- Holds four cable connectors under the right cover of a robot's wrist, side by side.
- Datum: midpoint between two M4 threads in the wrist's side face, 78 mm apart, one above the other.
- Between them is a window, 66 mm high, through which the leads come. It runs from 18 mm in front of the datum to 46 mm behind.
- Each socket is 10 mm wide, 20 mm long and 14 mm high. Its mating end lies on the line of the M4 threads, and its body points back.
- Each has one lug for an M3 screw, 11 mm from the mating end and 8.5 mm to one side of its centreline; the lug reaches 2.9 mm further.
- The cover leaves 24 mm above the face and 48 mm above and below the datum.
- Load: plugs pushed and pulled by hand. The arm shakes.
- 800 a year.

This is a bridge over the window, loaded by little more than a thumb. Zinc-plated S235 sheet, 2 mm thick, does it, laser cut and tapped.

With its lug, a socket takes 5 + 8.5 + 2.9 = 16.4 mm of width. So the pitch is 16.5 mm, and the row of four is 66 mm long. That fits between the heads of the two M4 screws, and it lies over the window, so the leads can drop straight in.

The plate is 88 × 24 mm. It sits 5.5 mm off the line of its own screws, toward the socket bodies, because the M3 threads are 11 mm to that side. The threads go right through and have four turns, enough for a lug that only locates a latched connector.

With the sockets on it the stack is 16 mm high under the cover's 24, which leaves room for the latches.

The model, in FreeCAD:

```python
"""Plug plate. The origin is the brief's datum, on the wrist's side face: x points up, y back along the sockets, and z out of the face."""

import FreeCAD as App
import Part
from FreeCAD import Vector

CLEAR = {3: 3.4, 4: 4.5, 5: 5.5, 6: 6.6, 8: 9, 10: 11, 16: 18}

PLUG_PLATE_SPAN = 78

PLUG_PLATE, PLUG_PLATE_SHEET, WRIST_PLUG_PITCH, SOCKET_LUG = (88, 24, 3), 2, 16.5, (11, -8.5)
WRIST_PLUG_SEATS = [
    App.Placement(Vector(k * WRIST_PLUG_PITCH + SOCKET_LUG[1] / 2, 0, 0), App.Rotation(Vector(0, 0, 1), 90))
    for k in (1.5, 0.5, -0.5, -1.5)
]


def drill(x, y, d):
    return Part.makeCylinder(d / 2, PLUG_PLATE_SHEET + 2, Vector(x, y, -1))


def plug_plate_outline():
    w, h, r = PLUG_PLATE
    block = Part.makeBox(w, h, PLUG_PLATE_SHEET, Vector(-w / 2, 5.5 - h / 2, 0))
    corners = [e for e in block.Edges if e.BoundBox.ZLength > PLUG_PLATE_SHEET / 2]
    return block.makeFillet(r, corners)


def make_plug_plate():
    holes = [drill(s * PLUG_PLATE_SPAN / 2, 0, CLEAR[4]) for s in (-1, 1)]
    # socket threads
    for seat in WRIST_PLUG_SEATS:
        p = seat.multVec(Vector(*SOCKET_LUG, 0))
        holes.append(drill(p.x, p.y, 3))
    return plug_plate_outline().cut(holes)


result = make_plug_plate()
Part.show(result)
```
